The runner that a 38 kg spray drone stands on, one at each side. Take the runner's middle as datum. Two leg fittings sit on it, centred 62 mm to the front and to the rear; each is 30 mm long with a 16.08 mm bore, and has an M3 screw right across that bore, 26 degrees off level. A foam sleeve, 140 mm long with a 15 mm bore, is pushed on at each end, and must not touch the fittings. Standard end plugs for 16 mm tube, wall 1 to 2 mm, close the ends.

On stony ground half of the aircraft's weight may rest on one tip of one runner, and it must not stay bent. It lies in wet fields among spray residue. We make 4,000 a year.

The worst case is a stone under the tip: half of 38 kg is 186 N, and from the tip to the fitting's screw is 178 mm, so 33 N m. A 6061-T6 tube of 15.875 x 1.5 mm has a section modulus of 223 mm³, about 210 at the screw's hole, and sees 158 MPa there, well under its yield of about 275 MPa.

That tube slides through the fittings' bores, stretches the foam by 0.9 mm so that it grips, and takes the standard plugs. Nothing needs machining but a saw cut and two holes.

The length is 480 mm. Each sleeve covers the last 140 mm and ends 23 mm short of its fitting. The 3.4 mm holes go right through, 178 and 302 mm from one end. They are symmetric, so the runner fits either side and either way round. It is anodised against the residue.

CAD program (FreeCAD, mm):

```python
"""Skid. It lies along z with one end at z = 0, so the runner's middle is at z = 240. Its holes are drawn along y; fitted, they lie 26 degrees off level."""

import FreeCAD as App
import Part
from FreeCAD import Vector

M3_CLEAR = 3.4
LEG_D = 15.875
LEG_WALL = 1.5
SKID_L = 480
LEG_Y = 62


def tube(d, wall, length):
    stock = Part.makeCylinder(d / 2, length)
    return stock.cut(Part.makeCylinder(d / 2 - wall, length))


BOTH = (1, -1)
CROSS = Vector(0, 1, 0)  # a screw right through the tube
SKID_HOLES = [SKID_L / 2 + side * LEG_Y for side in BOTH]
d = LEG_D
wall = LEG_WALL
length = SKID_L
holes = SKID_HOLES

rod = tube(d, wall, length)
for z in holes:
    rod = rod.cut(Part.makeCylinder(M3_CLEAR / 2, 2 * d, Vector(0, -d, z), CROSS))

result = rod
Part.show(result)
```
